- An anchor for the hook of a ratchet strap that ties a car's tyre down on a carrier.
- It sits on the outer face of an upright steel plate, 10 mm thick.
- The hook is up to 12 mm thick and 40 mm wide.
- Pull: 2 kN in any direction, which is one tyre's share of a 1,400 kg axle on a slope of 15 degrees, rounded up.
- It may stand out 28 mm at most, because it is the widest point of the machine: the plate's outer face lies 872 mm from the middle, and the machine may be 1,800 mm wide.
- Straps and hands pass over it, so it must have no sharp edges.
- Painted steel surroundings, rain and salt. Make 80 a year.

Round bar has no edges to cut a strap, and one bent piece needs no joint except at its feet. I use 10 mm S355 bar, bent to a staple and welded to the plate.

The legs are 60 mm apart between centres, which leaves 50 mm clear for the 40 mm hook. Inside, the loop is 18 mm high, so a 12 mm hook goes in at an angle. It stands out 28 mm in all, which is just what is allowed, with nothing to spare.

The crossbar and the feet are the weak places. If its ends gave no support against bending, 2 kN in the middle would cause 2,000 x 60 / 4 = 30 N m. On a 10 mm bar that is 305 MPa, still under the yield point of 355 MPa, and the bent corners bring it lower. A pull along the plate, square to the loop, bends the legs at their welds. With the 40 mm hook against one leg, that leg takes 2,000 x 35 / 60 = 1,167 N at 23 mm from the plate, which is 27 N m or 273 MPa, also under the yield point. The bends have a radius of 15 mm on the bar's centre line.

CAD program (build123d, mm):

```python
"""Strap loop. Its feet stand on z = 0, the plate's outer face, and z points straight out of the plate.

WING_Y and LOOP_OUT are measured from the middle of the machine: the plate's outer face is at 872, the loop's outermost point at 900.
"""

from build123d import *

BEAM_HALF = 535
WING_Y = (BEAM_HALF, 872)
LOOP_D = 10
LOOP_W = 60
LOOP_OUT = 900


def discs(d, *points, mode=Mode.ADD):
    with Locations(*points):
        Circle(d / 2, mode=mode)


LOOP_H, LOOP_R = LOOP_OUT - WING_Y[1] - LOOP_D / 2, 15

with BuildPart() as loop:
    with BuildLine(Plane.XZ):
        FilletPolyline((-LOOP_W / 2, 0), (-LOOP_W / 2, LOOP_H), (LOOP_W / 2, LOOP_H), (LOOP_W / 2, 0), radius=LOOP_R)
    with BuildSketch():
        discs(LOOP_D, (-LOOP_W / 2, 0))
    sweep()

result = loop.part
```
